On a launch sled, a 12 mm armoured tow cable passes through an upright plate on its way from the winch to the towed vehicle. Design the guide in that plate. Four a year.

The plate is 15 mm thick and has a 70.5 mm hole, with four M8 x 35 screws on a 110 mm circle, put in from the winch's side. The cable may never bend tighter than 125 mm radius. From the winch it arrives up to 26 degrees from above and 9 degrees to either side.

On the vehicle's side the cable carries a potted stopper with a nose of 23.4 mm, which tapers to 16 mm over its last 22 mm toward the winch, widening behind it to 47 mm. The winch pulls it home into your guide with up to 3.8 kN, and it must leave again freely. Salt water, and no grease.

The cable's bend limit draws the profile. Both ends flare on a 125 mm radius from a 24 mm throat with a 4 mm land, so where it lies on those flares the cable cannot bend tighter. The throat just lets the stopper's 23.4 mm nose in, and the wider part seats on the flare behind it.

Toward the winch the flare opens to 30 degrees, a little more than the 27 that 26 and 9 make together. Toward the vehicle it runs on to 55 degrees, where it has nearly reached the body's outside.

With the stopper home, its short stiff taper would miss the bend limit. The nose then ends 22 mm past the throat's middle, and the cable leaves it on the axis and runs to the winch without lying on the flare: it turns by up to 27 degrees right at the nose's end, with nothing to hold it to 125 mm. So I ask the stopper's designer to make that tapered end a flexible polyurethane sleeve, 23.4 mm thick and reaching 75 mm from the throat's middle toward the winch. The guide suits it: the sleeve enters the 24 mm throat, lies on the flare and keeps the cable's centre on 125 + 11.7 = 137 mm. Half the land and a turn of 27 degrees take 2 + 137 x 0.471 = 67 mm of its 75. Beyond those 75 mm the sleeve must taper evenly down to the cable over another 200 mm. If it ended bluntly, the cable would turn by arccos((125 + 6) / (125 + 12)) = 17 degrees right at that end whenever it passes the throat, in or out; the taper drops 5.7 mm in 200, which is under 2 degrees, and the flexible sleeve spreads that. Until the stopper has this sleeve and its taper, the two must not be used together. The model below holds only the guide.

I turn it from 140 mm acetal bar: it spares the cable's armour, slides wet or dry and does not corrode. A 70 mm spigot centres it in the plate. The body's shoulder lies on the vehicle's side; so the stopper's pull presses it against the plate, and the screws only hold it there. They reach 20 mm into threads 22 deep.

CAD program (build123d, mm):

```python
"""Bell mouth. z runs along the cable toward the vehicle, from the middle of the throat; the plate lies from z = -40 to -25."""

import math
from build123d import *

TOP = (Align.CENTER, Align.CENTER, Align.MAX)
PITCH = {3: 0.5, 6: 1, 8: 1.25, 10: 1.5, 12: 1.75, 14: 2, 16: 2, 20: 2.5}
RUN_OUT = 2  # pitches of core hole under a thread


def sunk(places, depth):
    return [at * Pos(0, 0, -depth) for at in places]


def ring(d, count, z=0, start=45):
    return [Rot(0, 0, start + 360 * k / count) * Pos(d / 2, 0, z) for k in range(count)]


def drill(places, d, depth, over=0):
    """Holes down from each place, begun `over` above it."""
    with Locations(*sunk(places, -over)):
        Cylinder(d / 2, depth + over, align=TOP, mode=Mode.SUBTRACT)


def tap(places, m, depth, over=0):
    """Blind threads, with their core drilled on."""
    drill(places, m, depth, over)
    drill(places, m - PITCH[m], depth + RUN_OUT * PITCH[m])


SADDLE = 15
THROAT, THROAT_LAND, FLARE, FLARE_ANGLES, MOUTH_SPIGOT, MOUTH_BODY, MOUTH_SEAT, MOUTH_THREAD = 24, 4, 125, (-30, 55), 70, 140, -25, 22  # FLARE is the tightest bend that the cable may take
MOUTH_SCREWS = [at * Rot(180, 0, 0) for at in ring(110, 4, MOUTH_SEAT - SADDLE)]


def on_flare(angle):
    """Radius and place along the bell mouth where its flare has that slope; its throat is at z = 0."""
    return THROAT / 2 + FLARE * (1 - math.cos(math.radians(angle))), math.copysign(THROAT_LAND / 2, angle) + FLARE * math.sin(math.radians(angle))


fore, aft = [on_flare(angle) for angle in FLARE_ANGLES]
with BuildPart() as mouth:
    with BuildSketch(Plane.XZ):
        with BuildLine():
            land = Line((THROAT / 2, -THROAT_LAND / 2), (THROAT / 2, THROAT_LAND / 2))
            RadiusArc(fore, land @ 0, FLARE)
            RadiusArc(land @ 1, aft, FLARE)
            Polyline(aft, (MOUTH_BODY / 2, aft[1]), (MOUTH_BODY / 2, MOUTH_SEAT), (MOUTH_SPIGOT / 2, MOUTH_SEAT), (MOUTH_SPIGOT / 2, fore[1] + 1), (MOUTH_SPIGOT / 2 - 1, fore[1]), fore)
        make_face()
    revolve(axis=Axis.Z)
    tap(sunk(MOUTH_SCREWS, SADDLE), 8, MOUTH_THREAD)

result = mouth.part
```
